A drone's flight camera hangs between two brackets under a floating platform. This is the right one. Datum: axis of its post at the platform's underside, x right, y forward, z up, in mm.

- The post is 3.5 in diameter and 8 long, tapped M2 right through. Right under it, at z = −13, lies a leg of a propeller guard, so on the drone there is no way out downward: the camera, both brackets and their posts must come out forward together, once the screw from above into each post is undone. Off the drone, the bracket must then come off its post downward with one screw.
- The camera's side face is at x = −3. Its M2 side screw, on which it tilts from 0 to 40°, is at y = 14, z = −8.
- The bracket hangs through a notch in a fixed plate, between z = −6.5 and −9. The notch's edges are at x = 4.3 and y = −4.5; its inner edge runs from (−4, −4.5) to (−5.5, −1), and it is open to the front. The platform moves 1 mm each way.
- The camera should survive a knock on its nose.
- 5,000 a year.

TPU lets the camera give way in a knock and spring back. At this volume a small injection mould suits it.

A round sleeve of 3 mm radius fits over the post. Its bore is 3.3 mm, so it grips by stretching, and a lead-in helps it on. A 1.4 mm floor closes the bottom, and an M2 screw through it holds the bracket up. In the notch the sleeve has 2.4 mm on the inner side, 1.3 mm outside and 1.5 mm behind, so the platform can move its 1 mm.

A cheek, 2 mm thick, runs forward from the sleeve with its inner face at x = −3, flat against the camera. It is as tall as the sleeve at its root, where the camera's weight bends it most, and narrows to an eye of 2.5 mm radius round the side screw. Friction under that screw sets the tilt.

The model, in build123d:

```python
"""Right bracket."""

from build123d import *

M2_CLEAR = 2.2
SHORT_POST_X = 12.5
POST_D = 3.5
SHORT_POST_L = 8
STRETCH = 0.2  # each bore is this much smaller than what it grips
LEAD_IN = 0.3
PIVOT_BORE = 2.1
FPV_W = 19  # micro flight camera: 19 mm wide, tilting 0 to 40 degrees on its own M2 screw at each side, up to 10 mm from its back
BRACKET_FLOOR = 1.4
FPV_PIVOT, CHEEK_R, CHEEK_T, CHEEK_TOP = (14, -8), 2.5, 2, 2
DOWN = (Align.CENTER, Align.CENTER, Align.MAX)

reach, depth = SHORT_POST_X - FPV_W / 2, SHORT_POST_L + BRACKET_FLOOR
with BuildPart() as bracket:
    Cylinder(reach, depth, align=DOWN)
    with BuildSketch(Plane.YZ.offset(-reach)):
        with Locations(FPV_PIVOT):
            Circle(CHEEK_R)
        y, z = FPV_PIVOT
        brow = Vector(FPV_PIVOT) + Vector(CHEEK_R, 0).rotate(Axis.Z, 65)
        Polygon((0, 0), (0, -depth), (reach, -depth), (y, z - CHEEK_R), brow, (CHEEK_TOP, 0), align=None)
        with Locations(FPV_PIVOT):
            Circle(PIVOT_BORE / 2, mode=Mode.SUBTRACT)
    extrude(amount=CHEEK_T)
    CounterSinkHole((POST_D - STRETCH) / 2, POST_D / 2 + LEAD_IN, SHORT_POST_L, counter_sink_angle=90)
    Hole(M2_CLEAR / 2)

result = bracket.part
```
